Between the open mouth of a pool cleaner's tube and its suction chamber sits this annular part, which holds the lower end of a silicone diaphragm. The datum is a shoulder in the ASA tube that faces the mouth and runs from 48 to 52.3 mm in diameter; below it the tube's bore is 52.4 mm. The diaphragm has a neck 36 mm across and 6 mm long between two beads, 42 mm across on the mouth's side and 39 in the chamber. The owner pulls the diaphragm out through this part by hand, along with a rigid clamp ring 34.0 mm across. Suction of up to 0.3 bar in the chamber presses the part towards the shoulder with at most 64 N. It stays in the tube for life, tight against chlorinated water. Yearly need: 30,000.

Suction pushes the plate onto its shoulder, so the joint has mainly to seal. I make the plate of ASA like the tube and weld it, with an energy director 0.35 mm high on a circle of 49.8 mm, inside the shoulder's width.

The rim is 52.1 mm across, 0.15 mm clear of the bore all round. The centre hole is 34.8 mm: the clamp ring passes with 0.4 mm to spare on each side, while the silicone neck is squeezed by 0.6 mm. Both edges of the hole are chamfered by 0.5 mm for the soft beads.

The diaphragm's groove asks for 6 mm of thickness, too much for a solid moulding. A channel from the chamber's side leaves a 2.5 mm web between two rings, 2.2 and 2.4 mm wide. A two-plate mould makes it, gated on the lower face, outside the bead.

CAD program (build123d, mm):

```python
"""Inlet plate. Welded to the throat's shoulder, it closes the chamber. The diaphragm is buttoned into its bore. Z = 0 is the lower face, towards the mouth; the shoulder is at Z = 6."""

from build123d import *

LEAD_IN = 0.5
DIRECTOR_H, DIRECTOR_W, DIRECTOR_TIP = 0.35, 0.5, 0.06  # energy director, on ASA
WALL = 2.5
THROAT_R = 26.2
CHAMBER_R = 24
PLATE_T, PLATE_BORE_R, PLATE_PLAY = 6, 17.4, 0.15  # its bore passes the diaphragm's clamp ring, so both come out through the tube's mouth


def outline(plane, *corners):
    """A closed sketch through corners (u, v) or (u, v, corner radius)."""
    with BuildSketch() as flat:
        Polygon(*[c[:2] for c in corners], align=None)
        for u, v, radius in (c for c in corners if len(c) == 3):
            fillet(flat.vertices().sort_by_distance((u, v, 0))[0], radius)
    return plane * flat.sketch


def profile(*corners):
    """Half a section (radius, height), to be revolved about Z."""
    return outline(Plane.XZ, *corners)


rim, weld_r = THROAT_R - PLATE_PLAY, (CHAMBER_R + THROAT_R) / 2 - 0.2
director = [(weld_r + DIRECTOR_W / 2, PLATE_T), (weld_r + DIRECTOR_TIP / 2, PLATE_T + DIRECTOR_H), (weld_r - DIRECTOR_TIP / 2, PLATE_T + DIRECTOR_H), (weld_r - DIRECTOR_W / 2, PLATE_T)]
with BuildPart() as plate:
    revolve(profile((PLATE_BORE_R + LEAD_IN, 0), (rim, 0), (rim - 0.1, PLATE_T - LEAD_IN), (rim - LEAD_IN, PLATE_T), *director,
                    (CHAMBER_R - 0.3, PLATE_T), (CHAMBER_R - 0.4, WALL, 0.6), (PLATE_BORE_R + 2.3, WALL, 0.6), (PLATE_BORE_R + 2.2, PLATE_T),
                    (PLATE_BORE_R + LEAD_IN, PLATE_T), (PLATE_BORE_R, PLATE_T - LEAD_IN), (PLATE_BORE_R + 0.1, LEAD_IN)), Axis.Z)

result = plate.part
```
